Inside the piston of a slotted air cylinder, a steel sealing band 12.5 mm wide and 0.3 mm thick dips through a tunnel and must be guided back to its seat. One guide serves each half. Heights are from the tunnel's floor, lengths from its middle.

The tunnel is 16.5 mm wide and 3.9 mm high. From 28 mm outwards its roof has an opening 14 mm wide. A piston head closes the end at 76 mm. The band's underside runs at 2.1 mm out to 24 mm, then climbs through 120 mm bends and a 10 degree slope to 7.2 mm at 74 mm. The guide must keep the band off the aluminium above it and lift it if it sags. It is slipped over the band's free end and pushed home. Speed is up to 1.5 m/s, greased. We need 2,000 a year.

The band needs a surface above it in the middle and one below it further out, in a single piece that can be threaded on. I make it a small acetal moulding: two side rails, tied by a roof at the inner end and by a ramp at the outer end.

The rails are 16.1 mm over their outsides and 3.6 mm high, which slides into the tunnel. The roof is 1.2 mm thick and reaches out to 30 mm, so the band runs on plastic at its lowest point. A 13.1 mm way between the rails lets the 12.5 mm band through.

The ramp starts at 33 mm and from 45 mm on follows the band's curve 0.4 mm below it, so it touches only when the band sags. It is 13.5 mm wide, to rise through the 14 mm opening. It is hollowed from below, because a solid wedge would sink. That leaves 1.5 mm above the hollow and at its outer end, but 2.8 mm at the sides up to the rails' height, where the rails join on, and the ramp's first 10 mm stay solid, up to 3.1 mm thick. These places may still sink a little, which does no harm: their faces only draw back from the tunnel and the band. The length of 75.5 mm lets the piston head trap it. A core forms the way under the roof.

The model, in FreeCAD:

```python
"""Band ramp. Its roof holds the sealing band, here called the inner band, down in the tunnel, and its ramp lifts it back to its seat if it sags; y is taken from the tunnel's middle, z from its floor."""

import math
import FreeCAD as App
import Part
from FreeCAD import Vector

BORE_R = 20
FLAT = 1  # the inner band lies as a chord this far inside the bore
INNER_T = 0.3
BAND_R, BAND_SLOPE = 120, 10  # radius and angle of the band's bends, which put 240 MPa in it
CREST = 24  # half length over which the band runs level in the tunnel
INNER_Z = BORE_R - FLAT
YOKE_L = 152
TUNNEL_FLOOR = 11.8
GUIDE_W, SHOE_L, SHOE_T = 13.5, 60, 1.2
RAMP_L, RAMP_HOLLOW, RAMP_WALL, RAMP_GAP = YOKE_L / 2 - 0.5, 31, 1.5, 0.4
RAMP_TOE, RAMP_LAND = SHOE_L / 2 + 3, 0.5
RAIL_W, RAIL_H, RAIL_GAP = 16.1, 3.6, 13.1  # over and between the two rails that tie a ramp to its roof
DRAFT = 1


def band_wave(rise):
    """Half of the wave that the piston makes in the band: (y, height) from the crest's end out to the flat."""
    slope = math.radians(BAND_SLOPE)
    run, drop = BAND_R * math.sin(slope), math.copysign(BAND_R * (1 - math.cos(slope)), rise)
    straight = abs(rise - 2 * drop) / math.tan(slope)
    return [(CREST, rise), (CREST + run, rise - drop), (CREST + run + straight, drop), (CREST + 2 * run + straight, 0)]


INNER_RISE = TUNNEL_FLOOR + RAIL_H - SHOE_T - INNER_T - INNER_Z


def extrude_across(points, middle, width):
    """Extrude a (y, z) profile evenly to both sides of x = 0; an arc through middle closes it."""
    points = [Vector(-width / 2, y, z) for y, z in points]
    arc = Part.Arc(points[-1], Vector(-width / 2, *middle), points[0]).toShape()
    lines = Part.makePolygon(points).Edges
    return Part.Face(Part.Wire(lines + [arc])).extrude(Vector(width, 0, 0))


def drafted_block(width, y_min, y_max, height, corner=0):
    """A block on z = 0 whose sides lean inwards by the draft; corner is the radius at its foot."""
    sections = []
    for z in (0, height):
        inset = z * math.tan(math.radians(DRAFT))
        x, y0, y1 = width / 2 - inset, y_min + inset, y_max - inset
        if corner:
            r = corner - inset
            m = r * (1 - math.sqrt(0.5))
            outline = [
                Part.LineSegment(Vector(-x + r, y0, z), Vector(x - r, y0, z)),
                Part.Arc(Vector(x - r, y0, z), Vector(x - m, y0 + m, z), Vector(x, y0 + r, z)),
                Part.LineSegment(Vector(x, y0 + r, z), Vector(x, y1 - r, z)),
                Part.Arc(Vector(x, y1 - r, z), Vector(x - m, y1 - m, z), Vector(x - r, y1, z)),
                Part.LineSegment(Vector(x - r, y1, z), Vector(-x + r, y1, z)),
                Part.Arc(Vector(-x + r, y1, z), Vector(-x + m, y1 - m, z), Vector(-x, y1 - r, z)),
                Part.LineSegment(Vector(-x, y1 - r, z), Vector(-x, y0 + r, z)),
                Part.Arc(Vector(-x, y0 + r, z), Vector(-x + m, y0 + m, z), Vector(-x + r, y0, z)),
            ]
            sections.append(Part.Wire([c.toShape() for c in outline]))
        else:
            sections.append(Part.makePolygon([Vector(-x, y0, z), Vector(x, y0, z), Vector(x, y1, z), Vector(-x, y1, z), Vector(-x, y0, z)]))
    return Part.makeLoft(sections, True, True)


def under_inner_band(gap):
    """The room that lies this far under the rising inner band; z = 0 is the tunnel's floor."""
    _, b, c, d = [(y, z + INNER_Z - TUNNEL_FLOOR - gap) for y, z in band_wave(INNER_RISE)]
    half = math.radians(BAND_SLOPE) / 2
    middle = (d[0] - BAND_R * math.sin(half), d[1] - BAND_R * (1 - math.cos(half)))
    points = [c, b, (RAMP_TOE, RAMP_LAND + RAMP_GAP - gap), (RAMP_TOE, -RAIL_H), (YOKE_L, -RAIL_H), (YOKE_L, d[1]), d]
    return extrude_across(points, middle, 2 * GUIDE_W)


def under_ramp_roof():
    """The way of the inner band between the rails."""
    crest, tip = RAIL_H - SHOE_T, BAND_R - math.sqrt(BAND_R**2 - (SHOE_L / 2 - CREST) ** 2)
    half = math.asin((SHOE_L / 2 - CREST) / BAND_R) / 2
    middle = (CREST + BAND_R * math.sin(half), crest + BAND_R * (1 - math.cos(half)))
    points = [(CREST, crest), (0, crest), (0, 0), (SHOE_L / 2, 0), (SHOE_L / 2, crest + tip)]
    return extrude_across(points, middle, RAIL_GAP)


height = INNER_Z - TUNNEL_FLOOR
y_min, y_max = YOKE_L / 4 - RAMP_L / 2, YOKE_L / 4 + RAMP_L / 2

# roof and rails
ramp = drafted_block(RAIL_W, y_min, y_max, RAIL_H, 1)
ramp = ramp.cut(under_ramp_roof())
foot = RAIL_GAP / 2
top = foot + RAIL_H * math.tan(math.radians(DRAFT))
between_rails = Part.Face(Part.makePolygon([
    Vector(-foot, SHOE_L / 2, 0),
    Vector(foot, SHOE_L / 2, 0),
    Vector(top, SHOE_L / 2, RAIL_H),
    Vector(-top, SHOE_L / 2, RAIL_H),
    Vector(-foot, SHOE_L / 2, 0),
])).extrude(Vector(0, YOKE_L, 0))
ramp = ramp.cut(between_rails).removeSplitter()

# ramp between the rails
wedge = drafted_block(GUIDE_W, y_min, y_max, height).common(under_inner_band(RAMP_GAP))
ramp = ramp.fuse(wedge).removeSplitter()

# hollow, rounded along the rim of its ceiling
hollow_end = y_max - RAMP_WALL
hollow = drafted_block(GUIDE_W - 2 * RAMP_WALL, hollow_end - RAMP_HOLLOW, hollow_end, height, 1)
hollow = hollow.common(under_inner_band(RAMP_GAP + RAMP_WALL)).removeSplitter()
ceiling = []
for f in hollow.Faces:
    u0, u1, v0, v1 = f.ParameterRange
    if f.CenterOfMass.z > 1 and abs(f.normalAt((u0 + u1) / 2, (v0 + v1) / 2).z) > 0.9:
        ceiling.append(f)
ceiling_edges = [e for f in ceiling for e in f.Edges]
rim = [e for e in ceiling_edges if sum(e.isSame(other) for other in ceiling_edges) == 1]
hollow = hollow.Solids[0].makeFillet(RAMP_WALL / 4, rim)

result = ramp.cut(hollow).removeSplitter()
Part.show(result)
```
